- Keeps two ball bearings apart on the rotor shaft of a robot's joint drive.
- The shaft is 12 mm in diameter and turns at up to 3,900 rpm.
- Both bearings are 12 × 21 × 5 mm. Their inner rings are 14.9 mm across at the faces.
- The outer rings lie against the two ends of a fixed shoulder, 11 mm long with a 19 mm bore. The part turns inside that bore.
- In assembly, a rotor cup is pressed on behind the rear bearing with up to 3.2 kN, while the shaft's front end stands on an anvil. None of this force may pass through the balls.
- Dry space, closed off from the gear grease.
- 200 a year.

The pressing force has to go from one inner ring to the other, so the part is a plain ring exactly as long as the fixed shoulder: 11 mm. If it were shorter, the press would draw the inner rings together and load the balls.

I turn it from 7075 bar. The 12.1 mm bore slides over the shaft. The 14.5 mm outside stays within the inner rings' faces and well clear of the 19 mm bore. The outer edges are broken by 0.2 mm, which leaves 41 mm² at each end. At 3.2 kN that is 78 MPa, low for this alloy. The shape needs only turning, boring and parting, with care for the length and for parallel ends.

The part in CadQuery (millimetres):

```python
"""Large rotor spacer. As long as the bulkhead's shoulder: the force that presses the cup home goes through the inner rings and spares the balls."""

import cadquery as cq

BEARINGS = {"688": (8, 16, 5), "6800": (10, 19, 5), "6801": (12, 21, 5), "6810": (50, 65, 7)}
HOUSING_LIP = 3  # front cap and shim, over the output bearing
BULKHEAD = 4
CUP_WEB = 5
MAGNET_ROOM = 3  # between rotor cup and board: magnets, air and the encoder chips

roller = (60, 76, 8)  # crossed roller bearing: bore, outside, width
gear = 16  # length of the ring gear
motor = (85, 13, 24, 63, 51)  # stator outside, stack, length over the windings, stator bore, rotor bore
bearing = "6801"  # of the rotor

gear_at = HOUSING_LIP + roller[2]
bulkhead_at = gear_at + gear
coil_at = bulkhead_at + BULKHEAD + 0.5
board_at = coil_at + motor[2] + 1
cup_end = board_at - MAGNET_ROOM
hub_end = cup_end - CUP_WEB - 0.5
spacer = hub_end - bulkhead_at - 2 * BEARINGS[bearing][2]  # between the rotor bearings

bore = BEARINGS[bearing][0]
lead = 0.2

result = (
    cq.Workplane("XY")
    .circle((bore + 2.5) / 2)
    .extrude(spacer)
    .edges("%CIRCLE")
    .chamfer(lead)
    .faces(">Z")
    .workplane()
    .hole(bore + 0.1)
)
```
